A patrol robot shows that it is on duty by an oval of white light on its left front corner. LEDs inside the body shine out through two slots in the shell, and this part spreads their light.

Seen square to the corner, 45 degrees left of ahead, with heights from the floor in mm:
- The coloured belt round the shell has an opening 226 x 68 with full-round ends. Its centre is at height 392, and 101 toward the front from the robot's upright axis. The belt's face stands 3.15 off the shell.
- The slots are 156 x 9, with their middles 26 above and below that centre.
- Shell's face, by cubic B-spline rows (z/rear x/front x/half width/front and rear superellipse exponents): 310/-281/437/290/4/7, 440/-271/429/284/4.1/7, 560/-248/402/277/4.2/7.
- A coloured plate, cut to suit, fills the middle.

Rain must not enter by the slots. 20 a year.

The light has to look like one even oval although it comes from two straight slots, so the material must scatter it. Opal polycarbonate does, and it survives knocks on a corner. The face is curved, so I form the sheet to the shell and rout the ring out of it.

Scatter alone does not close the oval, though. A 3 mm opal sheet spreads light sideways by about a centimetre at most, and straight slots alone leave the middle of each round end nearly 40 mm from the nearest slot, over opaque shell. The corner would show two bars with dark ends. So I have asked the shell's designer to run the slots on round both ends, 9 mm wide on a middle radius of 26 mm about the centres of the opening's round ends, up to a 3 mm bridge at the middle of each end, which holds the shell inside the oval. No point of the ring then lies more than 7 mm from a slot, even beside the bridges, where the slots end round. This must be cut before the ring is glued on. The ring covers the longer slots all the way round, so its own shape suits them.

The lamp board behind the slots is only 120 mm long, and lights the oval's ends aslant. I have asked its designer to set the LEDs toward the board's ends, or the oval's ends would be dimmer than its sides.

At 3 mm thick on a 0.15 mm glue line, it lies flush with the belt. Its outer edge stays 0.4 mm inside the belt's opening, which allows for the scatter of two routed parts.

The inner edge lies 16 mm inside the opening. The band then runs from 18 to 33.6 mm off the centre line, and each slot from 21.5 to 30.5. That leaves at least 3 mm of shell on both sides of a slot for adhesive, which seals it against rain.

The model, in CadQuery:

```python
"""Left ring."""

import math
import cadquery as cq

WALL = 3  # formed covers
BOND = 0.15  # glue line
SEAM = 0.8  # gap between neighbouring covers
SHELL = ((310, -281, 437, 290, 4.0, 7), (440, -271, 429, 284, 4.1, 7), (560, -248, 402, 277, 4.2, 7), (680, -202, 367, 261, 4.2, 7),
         (752, -167, 333, 251, 3.7, 6.5), (794, -112, 276, 222, 3.4, 6), (794, -60, 205, 165, 3.2, 5))


def ring_point(rows, s, angle):
    """The point of a tier at s along its rows (a cubic B-spline) and at an angle round it (a superellipse)."""
    guide = [[2 * a - b for a, b in zip(*rows[:2])], *rows, [2 * b - a for a, b in zip(*rows[-2:])]]
    k = min(max(int(s), 0), len(rows) - 2)
    t = s - k
    weights = ((1 - t) ** 3, 3 * t ** 3 - 6 * t * t + 4, -3 * t ** 3 + 3 * t * t + 3 * t + 1, t ** 3)
    z, rear, front, half, n_front, n_rear = (sum(w * v for w, v in zip(weights, column)) / 6 for column in zip(*guide[k:k + 4]))
    c, d = math.cos(angle), math.sin(angle)
    n = n_front if c > 0 else n_rear
    r = (abs(c) ** n + abs(d) ** n) ** (-1 / n)
    return cq.Vector((front + rear + (front - rear) * r * c) / 2, half * r * d, z)


def normal_at(rows, s, angle, nudge=1e-3):
    along = ring_point(rows, s, angle + nudge) - ring_point(rows, s, angle - nudge)
    return along.cross(ring_point(rows, s + nudge, angle) - ring_point(rows, s - nudge, angle)).normalized()


def skin(rows, out=0):
    """A tier as one smooth solid, grown by out along its normals (shrunk, if that is negative)."""
    rings, steps, count = [], 6 * (len(rows) - 1), 48
    for i in range(steps + 1):
        s, points = i / 6, []
        for k in range(count):
            angle = math.pi + 2 * math.pi * k / count
            if i == steps:
                normal = cq.Vector(0, 0, 1)
            else:
                normal = normal_at(rows, s, angle)
            if i == 0:
                normal = cq.Vector(normal.x, normal.y, 0) * (1 / (1 - normal.z ** 2))
            points.append(ring_point(rows, s, angle) + normal * out)
        edge = cq.Edge.makeSpline(points, periodic=True, parameters=list(range(count + 1)))
        rings.append(cq.Wire.assembleEdges([edge]))
    return cq.Solid.makeLoft(rings)


CORNER = cq.Plane(origin=(0, 0, 0), xDir=(1, 1, 0), normal=(1, -1, 0))
FAR = 600  # reaches through any cover

RING_AT, RING_LENGTH, RING_HEIGHT, RING_WIDTH = (101, 392), 226, 68, 16  # seen square to the corner

right_ring = (
    cq.Workplane(CORNER)
    .center(*RING_AT)
    .slot2D(RING_LENGTH - SEAM, RING_HEIGHT - SEAM)
    .slot2D(RING_LENGTH - 2 * RING_WIDTH, RING_HEIGHT - 2 * RING_WIDTH)
    .extrude(FAR)
    .intersect(cq.Workplane(obj=skin(SHELL, BOND + WALL)))
    .cut(cq.Workplane(obj=skin(SHELL, BOND)))
)

result = right_ring.mirror("XZ")
```
